- Arm that holds one ear of a powder vessel on a drone's welded aluminium landing gear. Two arms carry each vessel.
- Datum: x = 0 at the ear's M6 screw, z = 0 at the ear's underside.
- Crossbar: 20 mm square, runs across under the arm, centred at x = 147.8, top face at z = -20. The arm is welded on it.
- Vessel wall: at x = -29. A 5 mm guide plate, welded to the arm's free end, must fit in front of it.
- The M6 screw comes from below. A bonded bush, 15.8 mm in diameter and reaching down to z = -18.5, locates the ear.
- Load: half of an 18.5 kg vessel at 3 g, 272 N down at the screw.
- The ears' pitch is exact, but welding moves the gear.
- Painted with the gear, outdoors. 240 a year.

The ear lies 20 mm above the crossbar, so a 20 mm square tube fills the height exactly and gives flat faces for ear and weld. I saw it from 6061 tube with a 1.5 mm wall.

The load hangs 138 mm from the crossbar's near face. 272 N there makes 37.5 N m, and over 637 mm³ that is 59 MPa, which leaves room for metal softened by the weld.

The tube is 187 mm long. Its free end stops at x = -22, so the 5 mm guide plate still clears the vessel by 2 mm. The other end passes the crossbar by 7 mm, for the weld.

The top wall has a 16 mm hole for the bush, and the lower wall a 6.6 mm hole for the screw. The screw then clamps only the lower wall against the bush and can't crush the tube. Both holes are drilled after welding, so distortion doesn't spoil the pitch.

The model, in build123d:

```python
"""Vessel bearer. Here z = 0 is the middle of the tube, 10 mm below the ear's underside."""

import math
from functools import cache
from build123d import *

SIDES = (1, -1)
CLEAR = {3: 3.4, 4: 4.5, 5: 5.5, 6: 6.6}  # clearance holes, ISO 273 medium
PITCH = {3: 0.5, 4: 0.7, 5: 0.8, 6: 1}
HEADS = {"ISO4762": {3: (5.5, 3, 2.5), 4: (7, 4, 3), 5: (8.5, 5, 4), 6: (10, 6, 5)}, "TAPPING": {3: (5.7, 2.4, 2)},
         "ISO7380": {3: (5.7, 1.65, 2), 4: (7.6, 2.2, 2.5), 5: (9.5, 2.75, 3), 6: (10.5, 3.3, 4)}}  # diameter, height, key
CLAMP_H = 28
PIN_L = 45
PIN_THREAD = (5, 9.5)
PLATE_T = 4
DECK = CLAMP_H + PLATE_T
BUTTON_THREAD = 16
ISOLATOR_H = 26
ISOLATOR_SCREW = 30
ENGINE_Z = DECK + ISOLATOR_H + PLATE_T
ENGINE_BOLT = 30  # four M6 on a 60 mm square
HUB_SEAT = (201, 210)
HUB_DRAW = 0.5
HUB_NUT = (12, 17, 4.5)
HUB_NUT_PITCH = 1
PROP_Z = 215
MUFFLER_X = 67
EXHAUST_Y = 36
MUFFLER_SCREW = 17
HORN_R = 15
STUD_H = 5.4
IGNITION_SCREW = 20
PROP_CIRCLE = 32
PROP_BOLTS = 6
NECK_D = 64
NECK_PITCH = 3
NECK_THREAD = 32
CAP_H = 36
CAP_TOP = 10
CAP_RELIEF = 6
PUMP_SCREW = 20
COCK_SCREW = 15
COCK_SQUARE = (-16, -10)
RELAY_SCREW = 30
LEG_D = 25
BAR_Z = 490
THIN_WALL = 1.5
CROSS_W = 20
CROSS_Z = 285
TRAY_W = 15
TRAY_Y = 62.5
TRAY_Z = BAR_Z - (LEG_D + TRAY_W) / 2
TRAY_UNDER = TRAY_Z - TRAY_W / 2
BEACON_SCREW = 16
SMA_D = 6.35
SMA_PITCH = 25.4 / 36
SWITCH_SCREW = 15
ALTIMETER_SCREW = 25
CAMERA_SCREW = 16.5
VESSEL_BOLT = 157
OUTLET_Z = 436
BUSH_HOLE = {4: 8.2, 6: 16}
CONE_SEAT = 12.4
BEARER_X, VESSEL_EAR = (135, 322), 12
BEARER_TOP = CROSS_Z + 1.5 * CROSS_W
LANCE_D = 16
LANCE_TIP = -1008
LANCE_Y = 67
LANCE_Z = 385
LANCE_THREAD = 18
LANCE_PITCH = 1.5
PINCH_Z = -14
LANCE_CLAMP_Y = (-11, 12)
SLIT = 6
SPINDLE_THREAD = 22
HEAD_HALF = 18
TEE_HALF = 12
GAUGE_DROP = 8
GAUGE_STEM = (10, 6)
VALVE_X = -60
VALVE_L = 70
VALVE_SCREW = 18
NIPPLE_D = 18
NIPPLE_PITCH = 1.5
NIPPLE_L = 10
VALVE_FLANGE, VALVE_EAR = (18, 22), 22
LANCE_L = VALVE_X - VALVE_L / 2 + LANCE_THREAD - 2 - LANCE_TIP


def sin(degrees):
    return math.sin(math.radians(degrees))


def cos(degrees):
    return math.cos(math.radians(degrees))


def rod(d, start, end):
    run = Vector(end) - Vector(start)
    return Solid.make_cylinder(d / 2, run.length, Plane(start, z_dir=run))


def post(d, z0, z1, x=0, y=0):
    return rod(d, (x, y, z0), (x, y, z1))


def span(size, middle=0):
    return middle - size / 2, middle + size / 2


def cut(*solids):
    for solid in solids:
        add(solid, mode=Mode.SUBTRACT)


def square(x, y):
    return [(a * x, b * y) for a in SIDES for b in SIDES]


def box_tube(w, x0, x1, wall=THIN_WALL):
    with BuildPart() as length:
        with BuildSketch(Plane.YZ.offset(x0)):
            Rectangle(w, w)
            Rectangle(w - 2 * wall, w - 2 * wall, mode=Mode.SUBTRACT)
        extrude(amount=x1 - x0)
    return length.part


def circle(radius, count, first=0):
    return [(radius * cos(first + 360 * k / count), radius * sin(first + 360 * k / count)) for k in range(count)]


def tapped(d, ends, pitch=None, male=False):
    return [{"male": male, "d": d, "pitch": pitch or PITCH[d], "from": tuple(a), "to": tuple(b)} for a, b in ends]


def upright(places, z0, z1):
    return [((x, y, z0), (x, y, z1)) for x, y in places]


PROP_HOLES = circle(PROP_CIRCLE / 2, PROP_BOLTS, 30)
EXHAUST_THREADS = [((MUFFLER_X, EXHAUST_Y, z), (MUFFLER_X, EXHAUST_Y - 12, z)) for z in span(2 * MUFFLER_SCREW)]
HUB_THREADS = upright(PROP_HOLES, PROP_Z, HUB_SEAT[0])
RELAY_SCREWS = [(0, s * RELAY_SCREW) for s in SIDES]
GNSS_SCREWS = [(0, -30), (0, 30)]
THREADS = {
    "Hinge pin": tapped(PIN_THREAD[0], upright([(0, 0)], -PIN_L, -PIN_L - PIN_THREAD[1]), male=True),
    "Lower crankcase": tapped(6, upright(square(ENGINE_BOLT, ENGINE_BOLT), ENGINE_Z, ENGINE_Z + 12)),
    "Cylinder": tapped(5, EXHAUST_THREADS),
    "Crankshaft": tapped(HUB_NUT[0], upright([(0, 0)], HUB_SEAT[1] - HUB_DRAW, HUB_SEAT[1] + HUB_NUT[2]), HUB_NUT_PITCH, male=True),
    "Drive hub": tapped(5, HUB_THREADS),
    "Hub nut": tapped(HUB_NUT[0], upright([(0, 0)], 0, HUB_NUT[2]), HUB_NUT_PITCH),
    "Throttle": tapped(3, upright([(0, HORN_R)], 0, STUD_H + 3)),
    "Servo horn": tapped(3, upright([(0, HORN_R)], STUD_H, -3)),
    "Ignition box": tapped(4, upright([(s * IGNITION_SCREW, 0) for s in SIDES], 0, 9)),
    "Isolator": [t for zs in ((0, 8), (ISOLATOR_H, ISOLATOR_H - 8)) for t in tapped(5, upright([(0, s * ISOLATOR_SCREW) for s in SIDES], *zs))],
    "Fuel pump": tapped(4, upright([(s * PUMP_SCREW, 0) for s in SIDES], 0, 9)),
    "Fuel cock": tapped(4, upright([(0, s * COCK_SCREW) for s in SIDES], 0, 9)),
    "Fuel spindle": tapped(3, upright([(0, 0)], COCK_SQUARE[0], COCK_SQUARE[0] + 8)),
    "Starter relay": tapped(3, upright(RELAY_SCREWS, 0, -8)),
    "Pack plug": tapped(BUTTON_THREAD, upright([(0, 0)], 0, -10), 1, male=True),
    "Fuel barb": tapped(5, upright([(0, 0)], 0, -5), male=True),
    "Fuel elbow": tapped(10, upright([(0, 0)], 0, -5), 1, male=True),
    "Filler neck": tapped(NECK_D, upright([(0, 0)], 0, 4 - NECK_THREAD), NECK_PITCH, male=True),
    "Filler cap": tapped(NECK_D, upright([(0, 0)], -CAP_H, -CAP_TOP - CAP_RELIEF), NECK_PITCH),
    "Link screw": tapped(3, upright([(0, 0)], 0, -6), male=True),
    "Lever screw": tapped(3, upright([(0, 0)], 0, -6), male=True),
    "Shell screw": tapped(4, upright([(0, 0)], 0, -8), male=True),
    "Strap nut": tapped(5, upright([(0, 0)], -2.2, 2)),
    "Vessel": tapped(6, upright([(s * VESSEL_BOLT, 0) for s in SIDES], (CONE_SEAT - 6) / 2, VESSEL_EAR)),
    "Cap vent": tapped(5, upright([(0, 0)], 0, -CAP_TOP), male=True),
    "Satellite receiver": tapped(4, upright(GNSS_SCREWS, 0, 10)),
    "Arming button": tapped(BUTTON_THREAD, upright([(0, 0)], 0, -20), 1, male=True),
    "Button nut": tapped(BUTTON_THREAD, upright([(0, 0)], 0, 4), 1),
    "Plug nut": tapped(BUTTON_THREAD, upright([(0, 0)], 0, 4), 1),
    "Radio aerial": tapped(SMA_D, upright([(0, 0)], 0, -10), SMA_PITCH, male=True),
    "Aerial nut": tapped(SMA_D, upright([(0, 0)], 0, 2), SMA_PITCH),
    "Beacon": tapped(4, [((0, y, 0), (10, y, 0)) for y in span(2 * BEACON_SCREW)]),
    "Master switch": tapped(4, upright([(0, s * SWITCH_SCREW) for s in SIDES], 0, -12)),
    "Altimeter": tapped(4, upright([(s * ALTIMETER_SCREW, 0) for s in SIDES], 0, -12)),
    "Camera": tapped(3, upright([(0, s * CAMERA_SCREW) for s in SIDES], 0, -8)),
    "Valve actuator": tapped(4, upright([(s * VALVE_SCREW, TRAY_Y - LANCE_Y) for s in SIDES], TRAY_UNDER - LANCE_Z, TRAY_UNDER - LANCE_Z - 12))
    + tapped(4, upright([(0, s * VALVE_EAR) for s in SIDES], VALVE_FLANGE[1], VALVE_FLANGE[1] + 10)),
    "Valve body": tapped(LANCE_D, [((-VALVE_L / 2, 0, 0), (LANCE_THREAD - 2 - VALVE_L / 2, 0, 0))], LANCE_PITCH)
    + tapped(NIPPLE_D, [[(-VALVE_X, s * (TEE_HALF + y), 0) for y in (0, NIPPLE_L)] for s in SIDES], NIPPLE_PITCH, male=True),
    "Vessel head": tapped(NIPPLE_D, [[(0, -HEAD_HALF - y, OUTLET_Z - BEARER_TOP) for y in (0, NIPPLE_L)]], NIPPLE_PITCH, male=True)
    + tapped(GAUGE_STEM[0], [[(0, HEAD_HALF - y, OUTLET_Z - BEARER_TOP - GAUGE_DROP) for y in (0, GAUGE_STEM[1])]], 1),
    "Vessel gauge": tapped(GAUGE_STEM[0], [[(0, HEAD_HALF - y, -GAUGE_DROP) for y in (0, GAUGE_STEM[1])]], 1, male=True),
    "Hose union": tapped(NIPPLE_D, upright([(0, 0)], 0, NIPPLE_L), NIPPLE_PITCH),
    "Lance": tapped(LANCE_D, [((LANCE_L - LANCE_THREAD, 0, 0), (LANCE_L, 0, 0))], LANCE_PITCH, male=True),
    "Lance clamp": tapped(5, [((0, SLIT / 2, PINCH_Z), (0, LANCE_CLAMP_Y[1], PINCH_Z))]),
    "Clamp spindle": tapped(5, upright([(0, 0)], -4, -SPINDLE_THREAD), male=True),
}


@cache
def make_vessel_bearer():
    with BuildPart() as bearer:
        add(box_tube(CROSS_W, *(x - VESSEL_BOLT for x in BEARER_X)))
        Hole(CLEAR[6] / 2)
        cut(post(BUSH_HOLE[6], 0, CROSS_W))
    return bearer.part


@cache
def make_standard(name):
    """A screw or dowel by its name."""
    norm, size = name.split()
    d, length = map(float, size.lstrip("M").split("x"))
    with BuildPart() as part:
        if norm == "ISO2338":
            add(post(d, 0, length))
            chamfer(part.edges().filter_by(GeomType.CIRCLE), d / 10)
        else:
            head, height, key = HEADS[norm][d]
            crown = 0.45 * head if norm == "ISO4762" else 0.3 * head
            rim = 0.9 * height if norm == "ISO4762" else 0.3 * height
            with BuildSketch(Plane.XZ):
                Polygon((0, -length), (0.4 * d, -length), (d / 2, 0.1 * d - length), (d / 2, 0), (head / 2, 0), (head / 2, rim), (crown, height), (0, height), align=None)
            revolve()
            with BuildSketch(Plane.XY.offset(height)):
                RegularPolygon(key / 2, 6, major_radius=False)
            extrude(amount=-0.55 * height, mode=Mode.SUBTRACT)
    return part.part


AL6061, AL7075, AL5052 = "aluminium 6061-T6", "aluminium 7075-T6", "aluminium 5052-H32"
GREY, DARK, BRIGHT, BLACK, RED = "#7f8f95 anodised aluminium", "#3a4246 anodised aluminium", "aluminium", "black plastic", "#c0211b"
GEAR = "#6c7a80 paint"
MADE = {
    (AL5052, DARK): ["Upper plate"],
    (AL5052, BRIGHT): ["Tank strap", "Receiver bridge"],
    (AL5052, "#a9b9bf anodised aluminium"): ["Battery lid"],
    (AL5052, GEAR): ["Battery box", "Beacon bracket", "Aerial tab", "Vessel guide"],
    (AL6061, DARK): ["Lower plate", "Root clamp base", "Root clamp cap", "Tip clamp base", "Tip clamp cap", "Leg hanger", "Hanger cap", "Mount plate", "Engine plate", "Controller plate"],
    (AL6061, GREY): ["Inner tube", "Side tube", "Outer tube", "Strut", "Strut eye", "Lance clamp", "Fuel manifold", "Bearer bush", "Rail bush"],
    (AL6061, GEAR): ["Leg frame", "Skid", "Side rail", "Crossbar", "Brace left", "Brace right", "Vessel bearer", "Lance rail", "Tray rail", "Tray front", "Tray rear"],
    (AL7075, GREY): ["Hinge sleeve", "Hinge spigot", "Lance", "Clamp spindle"],
    (AL7075, BRIGHT): ["Hub washer"],
    ("ASA", f"{RED} plastic"): ["Shell"],
    ("PA12", f"{RED} plastic"): ["Arm collar", "Filler well"],
    ("PA12", BLACK): ["Antenna mast", "Controller case", "Hub box", "Hub lid"],
    ("HDPE", "white plastic"): ["Fuel tank"],
    ("acetal (POM)", "#434c51 plastic"): ["Filler cap", "Throttle link"],
    ("rubber NBR", "black rubber"): ["Cap gasket", "Well seal"],
    ("rubber EPDM", "#666f73 rubber"): ["Skid sleeve"],
    ("foam", "black rubber"): ["Battery spacer", "Battery pad", "Damping pad", "Tank pad", "Rain seal"],  # closed-cell nitrile foam, which bears petrol
    ("FR4", "green plastic"): ["Controller board", "Hub board"],
}
SAME_SHAPE = {f"{place} clamp {half}": f"clamp_{half}" for place in ("Root", "Tip") for half in ("base", "cap")}
STANDARD = {
    "ISO2338 4x8": ["Root dowel", "Tip dowel"],
    "TAPPING 3x8": ["Controller board screw", "Hub board screw"],
    "ISO7380 M3x6": ["Servo screw", "Battery lid screw", "Camera screw"],
    "ISO7380 M3x8": ["Relay screw"],
    "ISO7380 M4x8": ["Keeper screw", "Bridge screw", "Receiver screw"],
    "ISO7380 M4x10": ["Latch screw", "Ignition screw", "Pump screw", "Valve screw", "Well screw"],
    "ISO7380 M4x12": ["Beacon screw"],
    "ISO7380 M4x25": ["Rail screw"],
    "ISO7380 M4x30": ["Hub lid screw"],
    "ISO7380 M4x6": ["Spigot screw"],
    "ISO7380 M6x16": ["Hanger screw"],
    "ISO4762 M3x8": ["Controller case screw"],
    "ISO4762 M5x10": ["Strap bolt"],
    "ISO4762 M5x12": ["Isolator foot screw", "Isolator head screw"],
    "ISO4762 M5x16": ["Root screw", "Tip screw"],
    "ISO4762 M5x20": ["Strut screw", "Pinch screw"],
    "ISO4762 M5x30": ["Hanger cap screw"],
    "ISO4762 M5x40": ["Propeller bolt"],
    "ISO4762 M5x45": ["Root bolt", "Tip bolt"],
    "ISO4762 M5x70": ["Muffler screw"],
    "ISO4762 M6x16": ["Engine bolt"],
    "ISO4762 M6x30": ["Vessel bolt"],
    "ISO7040 M5": ["Hinge nut"],
}
UNITS = {  # bought units: their parts with finish and grams
    "two-stroke two-cylinder boxer petrol motor 122 cc 13 hp with electric starter and choke servo": {
        "Lower crankcase": ("#8d9698 paint", 310), "Upper crankcase": ("#8d9698 paint", 300), "Main bearing": ("steel", 30), "Shaft seal": ("black rubber", 6),
        "Crankshaft": ("steel", 430), "Drive hub": (BRIGHT, 60), "Hub nut": ("steel", 5), "Hall sensor": (BLACK, 4), "Cylinder": (BRIGHT, 350), "Spark plug": ("chrome", 24),
        "Connecting rod": ("steel", 40), "Piston": (BRIGHT, 68), "Reed block": (BLACK, 25), "Carburettor": (BRIGHT, 100), "Throttle": ("brass", 12),
        "Choke": ("zinc steel", 8), "Choke servo": ("#a5aeb1 paint", 22), "Air filter": ("chrome", 90), "Starter gears": (BRIGHT, 190), "Starter motor": ("black paint", 260)},
    "balanced carbon propeller 29 x 10, clockwise, 8000 rpm": {"Propeller CW": ("#4f585a paint", 240)},
    "balanced carbon propeller 29 x 10, anticlockwise, 8000 rpm": {"Propeller CCW": ("#4f585a paint", 240)},
    "side-outlet muffler for 122 cc twin": {"Muffler": (BRIGHT, 112)},
    "twin CDI ignition 6 to 8.4 V 7 W": {"Ignition box": ("#a5aeb1 paint", 140)},
    "standard servo 7.4 V 2 A 2 N m": {"Servo": (BLACK, 62), "Servo horn": (BRIGHT, 4)},
    "wire-rope isolator 80 x 26, 300 N in tension": {"Isolator": (BRIGHT, 62)},
    "adjustable over-centre toggle latch 180 kg with safety catch": {"Latch base": ("stainless steel", 24), "Latch lever": ("stainless steel", 45)},
    "hardened shoulder screw 6 x 45 with M5 thread": {"Hinge pin": ("zinc steel", 14)},
    "sintered bronze friction washer 6.2 x 24 x 2": {"Friction washer": ("brass", 6)},
    "nest of five disc springs 18 x 6.2 x 0.8, 4.7 high when free": {"Disc springs": ("blackened steel", 6)},
    "ground steel spacer bush 6 x 12 x 13": {"Thrust bush": ("zinc steel", 8)},
    "Micro-Fit 3.0 socket and plug, 6 ways": {"Harness plug": (BLACK, 3)},
    "Micro-Fit 3.0 socket and plug, 4 ways": {"Lead plug": (BLACK, 2)},
    "Micro-Fit 3.0 socket and plug, 2 ways": {"Probe plug": (BLACK, 1)},
    "keeper for toggle latch": {"Latch keeper": ("stainless steel", 8)},
    "ribbed rubber tube plug 45 with two slit holes": {"Arm plug": ("black rubber", 12)},
    "domed rubber tube plug 22": {"Skid plug": ("#4c5558 rubber", 6)},
    "split rubber grommet 16 x 6.5": {"Harness grommet": ("black rubber", 1)},
    "split rubber grommet 16 x 13.5": {"Tube grommet": ("black rubber", 1)},
    "split flanged rubber cable bush 8 x 4": {"Coax bush": ("black rubber", 1), "Beacon bush": ("black rubber", 1)},
    "split flanged FKM cable bush 22 x 18": {"Lead bush": ("black rubber", 1)},
    "edge clip with cable tie, for 3 to 6 mm plate": {"Edge clip": (BLACK, 1)},
    "self-adhesive cable clip 16 x 28": {"Lead clip": ("#8fa3a8 plastic", 1)},
    "flanged button screw M3x6": {"Link screw": ("stainless steel", 0.6), "Lever screw": ("stainless steel", 0.6)},
    "flanged button screw M4x8": {"Shell screw": ("stainless steel", 1.4)},
    "CLINCH M3": {"Lid nut": ("zinc steel", 0.3)},
    "self-clinching nut M5": {"Strap nut": ("zinc steel", 1)},
    "rubber tank bush 24 x 18": {"Tank bush": ("black rubber", 2)},
    "spin-weld HDPE filler neck M64x3": {"Filler neck": (BLACK, 40)},
    "tank vent valve M5": {"Cap vent": (BLACK, 1)},
    "hose barb M5 with sealing ring, for 3 mm hose": {"Fuel barb": ("brass", 3)},
    "swivel elbow hose barb M10x1 with sealing ring": {"Fuel elbow": ("brass", 18)},
    "petrol feed pump with regulator and anti-siphon valve 7.4 V 5 W": {"Fuel pump": (BLACK, 130)},
    "tank fitting with level sensor 7.4 V": {"Fuel pickup": (BRIGHT, 55)},
    "push-in tank drain with screw cap": {"Sump drain": (BRIGHT, 15)},
    "quarter-turn panel fuel cock with detents, for 5 mm hose": {"Fuel cock": (BRIGHT, 45), "Fuel spindle": ("stainless steel", 22), "Fuel lever": (f"{RED} plastic", 3)},
    "formed in-tank fuel hose 5 x 8 with weighted strainer": {"Pickup hose": ("black rubber", 30)},
    "flight controller with IMU, barometer, two supplies and two CAN ports 7.4 V 4 W": {"Flight controller": ("#30343a plastic", 90)},
    "control and video radio 7.4 V 5 W": {"Radio": ("#5b6570 plastic", 60)},
    "868 MHz emergency-stop receiver with relay and inner antenna 7.4 V 0.5 W": {"Stop receiver": ("#5b6570 plastic", 40)},
    "potted six-way solid-state starter relay with CAN and current limit, 60 A": {"Starter relay": (BLACK, 190)},
    "dual-antenna GNSS receiver with compass 7.4 V 2 W": {"Satellite receiver": ("#6d868d plastic", 120)},
    "sealed push button 16 mm 2 A": {"Arming button": ("stainless steel", 22), "Button cap": (BLACK, 1)},
    "panel nut M16x1": {"Button nut": ("stainless steel", 3), "Plug nut": ("stainless steel", 3)},
    "helical GNSS antenna": {"Heading antenna": ("#a9bcc2 plastic", 20)},
    "2.4 GHz whip aerial with bulkhead base": {"Radio aerial": ("#d5dcde plastic", 12)},
    "SMA panel nut": {"Aerial nut": ("brass", 0.4)},
    "LED status beacon 7.4 V 3 W": {"Beacon": ("#b9c6ca plastic", 30)},
    "sealed two-pole master switch off-stop-run 2 A": {"Master switch": ("#77858a plastic", 40)},
    "radar altimeter 7.4 V 2 W": {"Altimeter": (BLACK, 110)},
    "forward camera 7.4 V 2 W": {"Camera": (BLACK, 55)},
    "sealed lithium battery pack 7.4 V 14 Ah with protection and thermistor": {"Battery": ("#27425f plastic", 540)},
    "sealed lithium starter battery pack 14.8 V 4 Ah 100 A with protection and thermistor": {"Starter battery": ("#5f2727 plastic", 440)},
    "sealed keyed two-pole bulkhead plug M16x1 60 A": {"Pack plug": (BLACK, 14)},
    "certified dry-powder pressure vessel 16 L 14 bar with cock, gauge, charging valve and burst disc": {
        "Vessel": (f"{RED} paint", 3950), "Vessel head": ("brass", 520), "Vessel cock": ("chrome", 40), "Vessel gauge": ("chrome", 15)},
    "swivel hose union M18x1.5 with O-ring, barbed tail and swaged ferrule": {"Hose union": ("brass", 40)},
    "powder hose 13 x 19, 150 long": {"Short hose": ("black rubber", 35)},
    "powder hose 13 x 19, 285 long": {"Long hose": ("black rubber", 65)},
    "ball valve DN10 PN40 with tee": {"Valve body": ("brass", 340), "Valve ball": ("chrome", 25)},
    "quarter-turn actuator with gear motor and spring return 7.4 V 6 W": {"Valve actuator": (BLACK, 150), "Actuator output": ("steel", 18)},
}
PIECES = {
    **{name: {"folder": SAME_SHAPE.get(name, name.lower().replace(" ", "_")), "material": material, "finish": finish} for (material, finish), names in MADE.items() for name in names},
    **{name: {"bought": size, "finish": "stainless steel"} for size, names in STANDARD.items() for name in names},
    **{name: {"bought": unit, "finish": finish, "grams": grams} for unit, parts in UNITS.items() for name, (finish, grams) in parts.items()},
}
for name, piece in PIECES.items():
    if name in THREADS:
        piece["threads"] = THREADS[name]
    if "bought" in piece and piece["finish"].endswith("rubber"):
        piece["material"] = "rubber NBR"
PIECES["Filler neck"]["material"] = "HDPE"
PIECES["Propeller CW"]["material"] = PIECES["Propeller CCW"]["material"] = "carbon fibre"
PIECES["Shaft seal"]["material"] = PIECES["Lead bush"]["material"] = "rubber FKM"

result = make_vessel_bearer() if make_vessel_bearer else make_standard(PIECES['Vessel bearer']['bought'])
```
